This cover closes the rear of a small two-wheeled robot, 20 a year. From the axle's midpoint, the body's rear face is 22 mm back and 91 mm wide, with an 87 mm opening between its cheeks. The cover screws on from the rear, with 2.2 mm tapping screws, at 40.3 mm to each side, 28.3 mm up, and at 32 mm to each side, 14.2 mm down, where the lugs' faces are 4 mm back. The bay's floor ends 12.2 mm back, with its underside 11.5 mm down and its lower rear edge rounded off at 16.3 mm from the axle. The battery's rear face is 12 mm back and its top 12.5 mm up; the cover holds it against 20 N through a 2 mm foam pad. A charging flap 44 mm wide swings 24 degrees on a 2 mm pin, 16.8 mm back and 0.2 mm down. The robot leans back up to 72 degrees over a 10 mm pad on the floor, 30 mm below the axle. Plugs on a board above the bay need guarding, and two cables must come out with their plugs on. The board is 74 mm wide, with its rear face 11.6 mm back. Its switch, 42 mm up in the middle, and its lamp, 48 mm up and 12 mm to the right as seen from behind, need holes in the cover. One of the cables, the supply leads, goes back in to the board from the left as seen from behind, 47.5 mm up.

Clearance over the pad settles the outline. The lower part curls round the axle at 18.5 mm radius, which keeps it 11.5 mm above the floor, then rises as a slope of 72 degrees that lies level at the deepest lean. The flap's recess, hinge and spring groove are cut into that slope.

The foam's seat stands 1.4 mm behind the battery, so the 2 mm pad is squeezed by 0.6 mm. Two fingers reach 4 mm over the battery's top to keep it down. Two ears run forward under the bay's floor to the lower screws, which leaves the slope free of screw heads.

Above the bay, a hood with 1.6 mm sides and roof covers the plugs. The two cable holes, one in its roof and one in the slope, are open slots that take slit grommets, so a cable goes in sideways with its plug on. A shape with this many features at 20 a year is a print, in ABS, standing on the hood's top, with supports in the recess and under the fingers, the foam's seat and the ears.

The model, in CadQuery:

```python
"""Back cover. Shuts the bay and holds the battery in it. Its hood guards the plugs, and its skirt carries the charging flap.
The origin is on the ground, 30 below the axle's midpoint; y runs to the rear and z up."""

import math
import cadquery as cq

WALL = 2
AXLE_Z = 30
BASE_W, BASE_FRONT, BASE_TOP = 91, -21, 63.5
BASE_BACK = 22
FLOOR_Z = 18.5
BAY_W, BAY_Z = BASE_W - 2 * WALL, FLOOR_Z + WALL
EAR_X, EAR_Y, EAR_Z, EAR_W, EAR_DROP = 32, 4, 15.8, 10, 3  # the back cover's lower screws, under the floor
LUG = 6.5
LUG_AT = [(x * (BAY_W - LUG) / 2, BASE_TOP - WALL - LUG / 2) for x in (-1, 1)]
CRADLE_T = 15
BACK_TOP = 154
DRIVER_HOLE = 5
PAD_W = 10
PAD_H = 26
BOUNCE = 72
PACK_H = 22
PACK_FRONT = -23
PACK_DEPTH = 35
PACK_BACK = PACK_FRONT + PACK_DEPTH
PACK_PAD_AT, PACK_PAD_GAP, FINGER_W, FINGER_T, FINGER_L = (-8, 37.5), 1.4, 4, 3, 4  # the cover's hold on the battery
COIL_UP = 22.7
RECTIFIER_AT = (13, -10)
RECTIFIER_L = 12
RECTIFIER_W = 8
CHARGER_H, CHARGER_CLEAR = 10, 1.5  # a flat Qi pad, 8 to 10 thick and up to 70 across, and the least room over it
SILL_R = AXLE_Z - CHARGER_H - CHARGER_CLEAR
FLAP_W = 44
FLAP_L = 39.5
FLAP_T = 3.5
FLAP_TAIL = 5
HINGE_UP, HINGE_IN, KNUCKLE_R, HINGE_BOSS_R, HINGE_PLAY = 5, 2.5, 2.3, 4.2, 0.4
PIN_HOLE = 2.4
TORSION_WIRE = 0.4
TORSION_R = 1.3
TORSION_LEG = 6
TORSION_GROOVE = 4.6
BOARD_W = 74
BOARD_T = 1.6
BOARD_Z = 94
STANDOFF = 2.5
BOARD_Y = CRADLE_T / 2 + STANDOFF
SWITCH_AT = (0, -22)
SUPPLY_AT = (-26.5, -16.5)
LAMP_AT = (12, -16)
HOOD_TOP, HOOD_WALL = 83, 1.6
FLANGE_FROM = 42
USB_EXIT, SUPPLY_EXIT = (9.6, 19.5), (37.5, 12)  # in the hood's roof, and up the skirt
GROMMET_HOLE, GROMMET_BORE, GROMMET_D, GROMMET_LIP = 6, 3.5, 9, 1.2
LEAD_NOTCH_L, LEAD_NOTCH_W, SWITCH_HOLE, LAMP_HOLE = 8.8, 3.2, (8, 5.5), 3
LEAD_IN, FIT = 0.3, 0.2  # room round a grommet's lip in its seat; play of a printed fit
TAP_CLEAR = 2.5


def upright(y):
    """A workplane at y with x and z as its axes; its normal points to the front."""
    return cq.Workplane("XZ", origin=(0, y, 0))


def side(x=0):
    """A workplane at x with y and z as its axes."""
    return cq.Workplane("YZ", origin=(x, 0, 0))


def level(z):
    """A workplane at z with x and y as its axes."""
    return cq.Workplane("XY", origin=(0, 0, z))


def skirt_plane(depth=0):
    """The slope of the robot's back, which lies level at the bottom of a bounce, or a plane so deep inside it. Its normal points inward, its y up from the axle."""
    slope = math.radians(BOUNCE)
    inward = cq.Vector(0, -math.sin(slope), math.cos(slope))
    return cq.Plane(cq.Vector(0, 0, AXLE_Z) - inward * (SILL_R - depth), xDir=(1, 0, 0), normal=inward)


def hinge_plane():
    """The flap's hinge, with the axes of the skirt."""
    skirt = skirt_plane(HINGE_IN)
    return cq.Plane(skirt.toWorldCoords((0, HINGE_UP)), xDir=skirt.xDir, normal=skirt.zDir)


def clear_of_charger(width, depth=0):
    """All that passes over the charger at any tilt, or what lies so deep inside it: a sill round the axle, and the skirt's slope. It reaches width to each side."""
    radius, slope = SILL_R - depth, math.radians(BOUNCE)
    middle = (radius * math.sin(slope / 2), AXLE_Z - radius * math.cos(slope / 2))
    end = (radius * math.sin(slope), AXLE_Z - radius * math.cos(slope))
    top = (end[0] + BACK_TOP * math.cos(slope), end[1] + BACK_TOP * math.sin(slope))
    return (
        side()
        .moveTo(2 * BASE_FRONT, AXLE_Z - radius)
        .lineTo(0, AXLE_Z - radius)
        .threePointArc(middle, end)
        .lineTo(*top)
        .lineTo(2 * BASE_FRONT, top[1])
        .close()
        .extrude(width, both=True)
    )


hood_l, hood_z, back = BASE_BACK - CRADLE_T / 2, BASE_TOP + FIT, BASE_BACK + WALL
hinge, recess, floor = hinge_plane(), FLAP_W / 2 + HINGE_PLAY, FLAP_T - HINGE_IN
across = cq.Plane(hinge.origin, xDir=hinge.yDir, normal=hinge.xDir)

# The skirt slopes in between the cheeks and curls round the floor's end; two ears reach under the floor
cover = (
    side()
    .moveTo(0, FLOOR_Z)
    .rect(back, BASE_TOP - FLOOR_Z, centered=False)
    .extrude(BAY_W / 2 - FIT, both=True)
    .cut(clear_of_charger(BASE_W / 2, WALL))
)
for x in (-EAR_X, EAR_X):
    ear = (
        side(x)
        .polyline([
            (EAR_Y, EAR_Z - EAR_DROP),
            (back, EAR_Z - EAR_DROP),
            (back, FLOOR_Z),
            (PACK_BACK, FLOOR_Z),
            (PACK_BACK, FLOOR_Z - FIT),
            (EAR_Y, FLOOR_Z - FIT),
        ])
        .close()
        .extrude(EAR_W / 2, both=True)
    )
    driver = (
        upright(EAR_Y + WALL)
        .moveTo(x, FLOOR_Z - 3 * EAR_DROP / 2)
        .rect(DRIVER_HOLE, 3 * EAR_DROP)
        .extrude(-back)
    )
    screw = upright(EAR_Y).moveTo(x, EAR_Z).circle(TAP_CLEAR / 2).extrude(-WALL)
    cover = cover.union(ear).cut(driver).cut(screw)

# The back, with holes for its screws, the switch and the lamp
switch = (
    upright(BASE_BACK)
    .moveTo(-SWITCH_AT[0], BOARD_Z + SWITCH_AT[1])
    .rect(*SWITCH_HOLE)
    .extrude(-WALL)
    .edges("|Y")
    .fillet(1)
)
flange = (
    upright(BASE_BACK)
    .moveTo(0, FLANGE_FROM)
    .rect(BASE_W, HOOD_TOP - FLANGE_FROM, centered=(True, False))
    .pushPoints(LUG_AT)
    .circle(TAP_CLEAR / 2)
    .moveTo(-LAMP_AT[0], BOARD_Z + LAMP_AT[1])
    .circle(LAMP_HOLE / 2)
    .extrude(-WALL)
    .cut(switch)
)
cover = cover.union(flange)

# A wall behind the flap, a seat for the battery's foam pad, and two fingers over the battery
wall = skirt_plane(FLAP_T + HOOD_WALL).origin
foot, top = (
    (y, wall.z + math.tan(math.radians(BOUNCE)) * (y - wall.y)) for y in (PACK_BACK + HINGE_PLAY, back)
)
cover = cover.union(
    side()
    .polyline([(foot[0], BAY_Z + 1), (back, BAY_Z + 1), top, foot])
    .close()
    .extrude(recess + HOOD_WALL, both=True)
)
cover = cover.union(
    upright(PACK_BACK + PACK_PAD_GAP)
    .moveTo(*PACK_PAD_AT)
    .rect(PAD_H, PAD_W + 1)
    .extrude(PACK_BACK + PACK_PAD_GAP - back)
)
finger_y, finger_z = PACK_BACK - FINGER_L, BAY_Z + PACK_H + FIT
for x in (-1, 1):
    cover = cover.union(
        side(x * (recess + FINGER_W / 2))
        .polyline([
            (finger_y, finger_z + 1),
            (finger_y + 1, finger_z),
            (back, finger_z),
            (back, finger_z + FINGER_T),
            (finger_y, finger_z + FINGER_T),
        ])
        .close()
        .extrude(FINGER_W / 2, both=True)
    )
cover = cover.union(cq.Workplane(across).circle(HINGE_BOSS_R).extrude(recess + FINGER_W, both=True))
cover = cover.intersect(clear_of_charger(BASE_W))

# The flap's recess, its hinge, a groove for its spring and a window for the receiver's leads
flap_room = (
    cq.Workplane(across)
    .moveTo(-FLAP_TAIL - 1, floor - 2 * FLAP_T)
    .rect(FLAP_L + FLAP_TAIL, 2 * FLAP_T, centered=False)
    .extrude(recess, both=True)
)
knuckle_room = cq.Workplane(across).circle(KNUCKLE_R + HINGE_PLAY).extrude(recess, both=True)
pin = cq.Workplane(across).circle(PIN_HOLE / 2).extrude(BAY_W / 2, both=True)
groove = (
    cq.Workplane(hinge)
    .rect(TORSION_GROOVE, TORSION_LEG + 1, centered=(True, False))
    .extrude(TORSION_R + TORSION_WIRE / 2)
)
window = (
    cq.Workplane(hinge)
    .moveTo(RECTIFIER_AT[0], COIL_UP + RECTIFIER_AT[1])
    .rect(RECTIFIER_L + 1, RECTIFIER_W + 2)
    .extrude(FLAP_T)
    .edges(cq.selectors.ParallelDirSelector(hinge.zDir))
    .fillet(2)
)
cover = cover.cut(flap_room).cut(knuckle_room).cut(pin).cut(groove).cut(window)

# The hood
hood_room = (
    upright(BASE_BACK)
    .moveTo(0, hood_z)
    .rect(BASE_W - 2 * HOOD_WALL, HOOD_TOP - HOOD_WALL - hood_z, centered=(True, False))
    .extrude(hood_l)
)
hood = (
    upright(BASE_BACK)
    .moveTo(0, hood_z)
    .rect(BASE_W, HOOD_TOP - hood_z, centered=(True, False))
    .extrude(hood_l)
    .cut(hood_room)
)
cover = cover.union(hood)

# Room for the breakout board, and a notch for the supply leads
cover = cover.cut(
    upright(BOARD_Y + BOARD_T + 0.5)
    .moveTo(0, HOOD_TOP)
    .rect(BOARD_W + 1, 2 * HOOD_WALL)
    .extrude(hood_l)
)
cover = cover.cut(
    side(BASE_W / 2)
    .moveTo(CRADLE_T / 2, BOARD_Z + SUPPLY_AT[1])
    .slot2D(2 * LEAD_NOTCH_L, LEAD_NOTCH_W)
    .extrude(-HOOD_WALL)
)

# Seats of the two grommets; the cables slip in from the edge with their plugs on
cover = cover.union(level(HOOD_TOP).moveTo(*USB_EXIT).circle(GROMMET_D / 2 + WALL).extrude(-WALL))
behind = (
    level(HOOD_TOP - WALL)
    .moveTo(USB_EXIT[0], BASE_BACK)
    .rect(2 * GROMMET_D, GROMMET_D, centered=(True, False))
    .extrude(-GROMMET_LIP - WALL)
)
cover = cover.union(
    level(HOOD_TOP - WALL)
    .moveTo(*USB_EXIT)
    .circle(GROMMET_D / 2 + WALL)
    .extrude(-GROMMET_LIP - WALL)
    .intersect(behind)
)
cover = cover.cut(
    level(HOOD_TOP - WALL)
    .moveTo(*USB_EXIT)
    .circle(GROMMET_D / 2 + LEAD_IN)
    .extrude(-GROMMET_LIP - 2 * FIT)
)
usb_slot = (
    level(HOOD_TOP - WALL)
    .moveTo(*USB_EXIT)
    .circle(GROMMET_HOLE / 2)
    .extrude(WALL)
    .moveTo(USB_EXIT[0], USB_EXIT[1] - GROMMET_D / 2)
    .rect(GROMMET_BORE, GROMMET_D)
    .extrude(WALL)
)
supply_slot = (
    cq.Workplane(skirt_plane())
    .moveTo(*SUPPLY_EXIT)
    .circle(GROMMET_HOLE / 2)
    .extrude(WALL)
    .moveTo(SUPPLY_EXIT[0] + GROMMET_D / 2, SUPPLY_EXIT[1])
    .rect(GROMMET_D, GROMMET_BORE)
    .extrude(WALL)
)
result = cover.cut(usb_slot).cut(supply_slot)
```
